A red light on an oven's control panel shows that the timer is running. This piece covers the lamp and holds it.

Datum: the panel's front face, at the centre of the hole; mm.

- Panel: 0.6 stainless sheet, almost flat. Hole 16 × 6.6 with corners of 1.5.
- Lamp: neon bulb, 4 in diameter, 0.1 W, entered from behind up to the datum and glued in.
- It goes in from the front by hand, without tools, and must not pull out.
- Visible across a kitchen; live parts stay covered.
- Warm air from the oven, wet cloths.
- Volume: 300,000 a year.

Polycarbonate, V0 grade and dyed red, gives a clear glow, resists flame near a live lamp and bends enough for a snap fit.

The face is 20 × 7.8 mm, so it covers the hole by 2 mm at each end and 0.6 mm above and below. It is 2 mm thick with a rounded edge for the cloth. Behind it a socket 10 mm deep holds the bulb, with a slightly tapered bore.

Two wings spring from the socket's far end and rise toward the panel. Their tips stand 0.5 mm beyond the hole on each side and sit 0.4 mm behind the sheet. Passing through the hole strains them by about 3 × 1.1 × 0.5 / (2 × 8.2²) = 1.2%, which polycarbonate bears easily. The wings are undercut, so two side slides form them in the mould.

The wings lean outward, so a tip bent in by 0.5 mm also rises, by about 0.5 × 2.9 / 5.5 = 0.26 mm. From 0.4 mm behind the sheet it still clears the hole by 0.14 mm when the face is seated, and springs out; from 0.1 mm it would stay about 0.15 mm inside the hole. In return, the lens can lift by 0.4 mm before the tips catch.

A step on the back of the face fills the hole: 15.8 × 6.4 mm with corners of 1.4 mm, 0.6 mm deep. With the round socket alone, the lens could turn, and a slide of 0.5 mm would free a wing. The step lets it slide only 0.1 mm each way, and 0.2 mm of the step is still in the hole when the lens is lifted.

The model, in CadQuery:

```python
"""Lens."""

import cadquery as cq

T = 0.6
LENS_HOLE = (16, 6.6, 1.5)

lens = (
    cq.Workplane("XY")
    .rect(20, 7.8)
    .extrude(2)
    .edges("|Z")
    .fillet(2.8)
    .faces(">Z")
    .edges()
    .fillet(1.5)
)

# step that fills the hole, so that the lens can't turn or slide
step = (
    cq.Workplane("XY")
    .rect(LENS_HOLE[0] - 0.2, LENS_HOLE[1] - 0.2)
    .extrude(-T)
    .edges("|Z")
    .fillet(LENS_HOLE[2] - 0.1)
)

# socket for the lamp, slightly slimmer than the step
socket = cq.Solid.makeCone(3.05, 3.15, 10, pnt=cq.Vector(0, 0, -10))

# sprung wings that catch behind the panel; their tips rise as they bend in, so they sit 0.4 behind it
wing = (
    cq.Workplane("XZ")
    .polyline([
        (2.5, -10),
        (4.8, -10),
        (LENS_HOLE[0] / 2 + 0.5, -T - 0.4),
        (LENS_HOLE[0] / 2 - 0.7, -T - 0.4),
        (4.1, -8.6),
        (2.5, -8.6),
    ])
    .close()
    .extrude(1.5, both=True)
)

bore = cq.Solid.makeCone(2.15, 2.05, 10, pnt=cq.Vector(0, 0, -10))

result = (
    lens.union(step)
    .union(cq.Workplane(obj=socket))
    .union(wing)
    .union(wing.mirror("YZ"))
    .cut(cq.Workplane(obj=bore))
)
```
